I need a support for a battery switch and a connector, hung on the outside of an upright steel web. Datum: the web's face (y outward), the switch's centre (x forward) and the level on which both units sit (z = 0). The switch case is 110 x 42, centred at y = 56.6, with M3 screws at x = ±61, 13 mm either side of its centre. The connector's M3 screws are at x = 86, y = 19.6 and 71.6. The web has M5 threads at x = -50 and 103, z = 14. A removable flap carries two 10 mm magnets, each pulling 18 N, that need steel to hold on to at x = 3 and 113, y = 84.6, z = 63. A suspension arm below rises to z = -5.6. Hands reach in from above and outside. Indoor use, 200 a year.

One folded sheet can do all three jobs: hang on the web, carry the units and hold the magnets. Mild steel is needed anyway for the magnets, so I use 3.04 mm S235, laser-cut, folded twice and zinc plated. That thickness takes the M3 threads directly and leaves 2.5 mm above the suspension arm.

The inner flange stands 24 mm up the web and takes the two M5 screws. The shelf is 192 long, just enough for the switch's ears at one end and the forward magnet at the other.

A full outer flange would wall off the switch and the connector. So I cut it down to two ears, 14 wide and 71 high, one behind each magnet. Between them the shelf ends level with the switch's case. An ear bends with 18 N x 65 mm = 1.2 N m, about 54 MPa, and gives roughly 0.2 mm when the flap is pulled off.

Hands reach in just where the ears and the shelf end, and square sheet corners would cut them. So the upper corners of the ears and of the inner flange are rounded to 3 mm in the laser-cut blank. The shelf's two outer corners get 2.5 mm, as only 3 mm of its edge lies beside the forward ear. All edges are deburred and broken by about 0.3 mm before plating. The magnets still lie fully on the ears.

The model, in CadQuery:

```python
"""Power shelf. Carries the isolator (the battery switch) and the hood's socket (the connector); its outer flange is cut down to two ears for the flap's magnets.

The solid is drawn with x outward, y aft and z up; the brief's datum lies at (238.35, 27, 132).
"""

import cadquery as cq

SIDES = (1, -1)  # left, right
SHEET = 3.04
PLATE = 6.35
SEAM = 0.5
CLEAR = {3: 3.4, 4: 4.5, 5: 5.5, 6: 6.6, 8: 9, 10: 11}
TRIM = 12
HOOD_Z = 222
FLAP_X = -200
MAGNET_Y = 323
MAGNET_Z = 195
MAGNET_PITCH = 110
MAGNET_BOSS = 16
WEB_Y = 232


class Unit:
    def __init__(self, at, turn, size, ears):
        self.at, self.turn, self.size, self.ears = at, turn, size, ears


SHELF_X, SHELF_L, SHELF_Z, SHELF_FLANGE, SHELF_EAR, SHELF_SCREW_XS, SHELF_SCREW_Z = -231, 192, 132, 24, 14, (-308, -155), 146  # over the suspension arm
ISOLATOR = Unit((-258, 295, SHELF_Z), 0, (110, 42, 40), (-13, 13))
HOOD_SOCKET = Unit((-172, 284, SHELF_Z), 90, (40, 18, 22), (0,))
EAR_L = 12
SHELF_R, SHELF_STEP_R = 3, 2.5  # corners within reach of hands; only 3 of the shelf's edge lies beside the forward ear


def unit_place(unit):
    return cq.Location(unit.at, (0, 0, 1), unit.turn)


def ear_holes(unit):
    return [(s * (unit.size[0] + EAR_L) / 2, y) for s in SIDES for y in unit.ears]


def unit_holes(*units):
    return [(unit_place(u) * cq.Location((x, y, 0))).toTuple()[0] for u in units for x, y in ear_holes(u)]


def folded(profile, thick, wide):
    """Sheet bent to a profile in x and z, with an inside radius of one thickness."""
    return (
        cq.Workplane("XZ")
        .polyline(profile)
        .close()
        .extrude(wide / 2, both=True)
        .edges("|Y").edges(">>Z[1]")
        .fillet(thick)
        .edges("|Y").edges("<Z")
        .fillet(2 * thick)
    )


SHELF_IN, SHELF_TOP, EAR_TOP = WEB_Y + PLATE, SHELF_Z + SHELF_FLANGE, MAGNET_Z + MAGNET_BOSS / 2
SHELF_PROFILE = [
    (SHELF_IN, SHELF_TOP),
    (SHELF_IN, SHELF_Z - SHEET),
    (MAGNET_Y, SHELF_Z - SHEET),
    (MAGNET_Y, EAR_TOP),
    (MAGNET_Y - SHEET, EAR_TOP),
    (MAGNET_Y - SHEET, SHELF_Z),
    (SHELF_IN + SHEET, SHELF_Z),
    (SHELF_IN + SHEET, SHELF_TOP),
]  # its x runs outboard, its y aft
SHELF_EDGE = MAGNET_Y - 2 * SHEET - SEAM
SHELF_EARS = [SHELF_X - (FLAP_X + s * MAGNET_PITCH / 2) for s in SIDES]
SHELF_THREADS = [(y, SHELF_X - x) for x, y, _ in unit_holes(ISOLATOR, HOOD_SOCKET)]
SHELF_SEATS = [(SHELF_X - x, SHELF_SCREW_Z) for x in SHELF_SCREW_XS]

# The outer flange is trimmed away except at the ears
ears = (
    cq.Workplane("XY")
    .pushPoints([(SHELF_EDGE + TRIM / 2, y) for y in SHELF_EARS])
    .rect(TRIM, SHELF_EAR)
    .extrude(HOOD_Z)
)
trim = (
    cq.Workplane("XY")
    .center(SHELF_EDGE + TRIM / 2, 0)
    .rect(TRIM, SHELF_L)
    .extrude(HOOD_Z)
    .cut(ears)
)

threads = (
    cq.Workplane("XY", origin=(0, 0, SHELF_Z - SHEET))
    .pushPoints(SHELF_THREADS)
    .circle(3 / 2)
    .extrude(SHEET)
)
screws = (
    cq.Workplane("YZ", origin=(SHELF_IN, 0, 0))
    .pushPoints(SHELF_SEATS)
    .circle(CLEAR[5] / 2)
    .extrude(SHEET)
)

shelf = folded(SHELF_PROFILE, SHEET, SHELF_L).cut(trim)
# The upper corners of the ears and the inner flange, then the shelf's outer corners; all edges are broken by 0.3 before plating
shelf = shelf.edges("|X").edges(">>Z[-1] or >>Z[-2]").fillet(SHELF_R)
shelf = shelf.edges("|Z").edges("<Y or >Y").edges(">X").fillet(SHELF_STEP_R)

result = shelf.cut(threads).cut(screws)
```
